Wanted: the nut of a compression joint that holds a hose barb's 1/4 in (6.35 mm) tube stub in a valve outlet, tight enough for rough vacuum.

Measure along the outlet from its 13 mm shoulder. The male thread, 7/16-20 UNF, runs from 2 to 10 mm. A brass ferrule, 9 mm outside, sits on the stub, with its flat back at 15 mm once tight. The nut must push on that back and drive the ferrule into its cone by about one turn, 1.27 mm, so that it grips the stub. The barb's own hexagon starts at 20 mm; leave a visible gap to it, and some travel before the shoulder for retightening.

It is tightened with an ordinary open wrench. Suction on the joint is only a few newtons. Room air and traces of solvent outside. 800 a year.

Free-cutting brass C360 in hexagon bar brings the wrench flats with it, so the nut needs only turning, drilling and tapping. It is nickel plated afterwards.

The flats are 14 mm across, a stock size, which leaves about 1.4 mm of wall outside the 11.11 mm thread. The thread is 9 mm deep, with 2 mm of plain bore behind it for the tap to run out.

The inner floor lies 11 mm from the mouth. With the floor on the ferrule's back at 15 mm, the mouth stands at 4 mm. So 6 mm of thread is engaged, nearly five turns, and about 3 mm of travel remains before the male thread reaches the end of the tapped part, just short of the shoulder.

The floor is 2 mm thick with a 6.5 mm hole. It slips over the stub yet covers most of the ferrule's back.

The nut is 13 mm long and ends 3 mm short of the barb. Its last 3 mm is turned to a round neck.

The model, in CadQuery:

```python
"""Union nut. z = 0 is its mouth, 4 mm from the outlet's shoulder once tight; z runs towards the barb."""

import math

import cadquery as cq

UNION_L = 13
UNION_AF = 14
TUBE_D = 6.35
UNION_M = 11.11
UNION_ROOM = 11


def turned(profile):
    """A solid round z, from (diameter, z) along its outside."""
    points = [(0, profile[0][1]), *[(d / 2, z) for d, z in profile], (0, profile[-1][1])]
    return cq.Workplane("XZ").polyline(points).close().revolve(360, (0, 0, 0), (0, 1, 0))


def hexagon(flats, z, height):
    return cq.Workplane("XY").workplane(offset=z).polygon(6, flats / math.cos(math.pi / 6)).extrude(height)


UNION_NUT = [(13.6, 0), (16.4, 0.8), (16.4, 9.2), (13.6, 10), (13.6, UNION_L - 0.5), (12.6, UNION_L)]
UNION_CORE = 9.9

nut = (
    turned(UNION_NUT)
    .intersect(hexagon(UNION_AF, 0, UNION_L))
    .cut(cq.Workplane("XY").circle(UNION_M / 2).extrude(UNION_ROOM - 2))
    .cut(cq.Workplane("XY").circle(UNION_CORE / 2).extrude(UNION_ROOM))
    .cut(cq.Workplane("XY").circle(TUBE_D / 2 + 0.075).extrude(UNION_L))
)

result = nut
```
